An upright motor must be fixed in a sealed plastic case so that its worm meshes correctly with a wheel behind it. Datum is the motor's working axis, x right, y rear, in mm. The motor has a 25 pilot and M4 threads at x ±18. The case offers posts for 2.9 mm screws at (±48, ±13) and 4 mm dowels at (±48, 0). The motor goes in 2.8 mm further forward and is then pushed back into mesh. In a jam the worm pushes with 280 N along the shaft and 100 N forward, away from the wheel. The case leaves x ±105, y −34 to 38, less four 6 mm posts for the control board at x 44 and 98, y −24.5 and 28.5. The air is dry but may turn damp; 20,000 a year.

Centre distance is the point of this part, so the features that set it are cut together. A compound die punches pilot hole, slots and outline in one stroke from 2 mm stainless 304, which resists damp.

The plate is 107 × 37 mm. As it goes in, 2.8 mm forward, its front edge reaches y −21.3 and clears the nearest board post by only 0.2 mm, so it can't grow that way. Two slots, 4.1 mm wide, give the dowels 2.8 mm of travel. Their front ends meet the dowels when the motor is pushed back, and so set the mesh without a gauge.

The dowels don't stop forward movement; four clamped screws do. At a friction of 0.2, 100 N asks about 125 N of clamp from each. When the worm pushes upward, 280 N takes another 70 N off each screw, so each must give about 195 N.

Along the shaft, 140 N per side acts 30 mm from the posts. At the motor screw's hole, 32.5 mm of width remains: 4,200/21.7 = 194 MPa, just under the yield of about 210. The rigid motor face bridges the large pilot hole.

The model, in CadQuery:

```python
"""Motor bracket."""

import cadquery as cq

SMALL_CLEAR_D = 3.3
MOTOR_Y = 109
MOTOR_PILOT_D = 25
MOTOR_SCREW_X = 18
WORM_ENTRY = 2.8  # the motor goes in this far forward, and is then pushed into mesh
BRACKET_T, BRACKET_X, BRACKET_Y, BRACKET_R, DOWEL_D = 2, 48, 13, 3, 4
BRACKET_SCREWS = [(s * BRACKET_X, MOTOR_Y + t * BRACKET_Y) for s in (-1, 1) for t in (-1, 1)]
BRACKET_W, BRACKET_L, BRACKET_SLOT_W = 2 * BRACKET_X + 11, 2 * BRACKET_Y + 11, DOWEL_D + 0.1
BRACKET_HOLES = [(0, 0, MOTOR_PILOT_D + 0.1), *((s * MOTOR_SCREW_X, 0, 4.5) for s in (-1, 1)), *((x, y - MOTOR_Y, SMALL_CLEAR_D) for x, y in BRACKET_SCREWS)]

bracket = (
    cq.Workplane("XY")
    .box(BRACKET_W, BRACKET_L, BRACKET_T, centered=(True, True, False))
    .edges("|Z")
    .fillet(BRACKET_R)
)
for x, y, d in BRACKET_HOLES:
    bracket = bracket.faces(">Z").workplane(origin=(x, y, 0)).hole(d)

# The slots' front ends meet the case's dowels, and so set the worm's centre distance
bracket = (
    bracket.faces(">Z")
    .workplane(origin=(0, 0, 0))
    .pushPoints([(s * BRACKET_X, WORM_ENTRY / 2) for s in (-1, 1)])
    .slot2D(WORM_ENTRY + BRACKET_SLOT_W, BRACKET_SLOT_W, 90)
    .cutThruAll()
)

result = bracket
```
